A 52 kg battery rides in a steel box at the heel of a pallet truck's forks and needs a floor there. Take x from the box's outer rear face, positive toward the fork tips, and y from the centreline. Inside, the box runs from x = -218 to -5 and to y = 335 on both sides; its two rear corners have an inner bend radius of 6 mm. The floor rests on four upright fork plates, 8 mm thick, with middles at y = 99 and 271 on each side. The battery's foot is 4 mm thick, with M6 clearance holes at x = -135 and -65, y = ±237. Three sensor leads come up at x = -50, y = 307 through a grommet for a 36 mm hole. The plant builds 25 a year, and shocks may triple the weight.

Even at three times its weight the battery brings only 1.5 kN, and the fork plates hold the floor up close to the battery's screws. Strength therefore doesn't set the thickness. The threads do: 6 mm gives an M6 screw one diameter of thread, so the battery is screwed down from above, with no nuts to hold under the floor.

The floor is a flat laser-cut plate of S235, 213 x 670 mm, welded to the box walls and the fork plates, which it ties together. Its rear corners are rounded to 7 mm to pass the 6 mm bends of the shell. The cable hole lies outside the outer fork plate, with 14 mm to that plate and 10 mm to the side wall.

CAD program (CadQuery, mm):

```python
"""Box floor."""

import cadquery as cq

BOX_FRONT = -224
BOX_Y = 340
BOX_T = 5
BOX_WALL_T = 6
BOX_FLOOR_T = 6
BOX_INNER = BOX_FRONT + BOX_WALL_T
WEB_HOLE = (-50, 165, 30)
FLOOR_HOLE = (WEB_HOLE[0], 307, 36)
BATTERY_X = -100
BATTERY_FOOT = (110, 500, 4)

y = BOX_Y - BOX_T
plate = (
    cq.Workplane("XY", origin=(BOX_INNER, 0, 0))
    .box(-BOX_T - BOX_INNER, 2 * y, BOX_FLOOR_T, centered=(False, True, False))
    .edges("|Z and >X")
    .fillet(BOX_T + 2)
    .faces(">Z")
    .workplane(origin=(BATTERY_X, 0, 0))
    .rarray(BATTERY_FOOT[0] - 40, BATTERY_FOOT[1] - 26, 2, 2)
    .hole(6)
    .faces(">Z")
    .workplane(origin=(0, 0, 0))
    .pushPoints([FLOOR_HOLE[:2]])
    .hole(FLOOR_HOLE[2])
)

result = plate
```
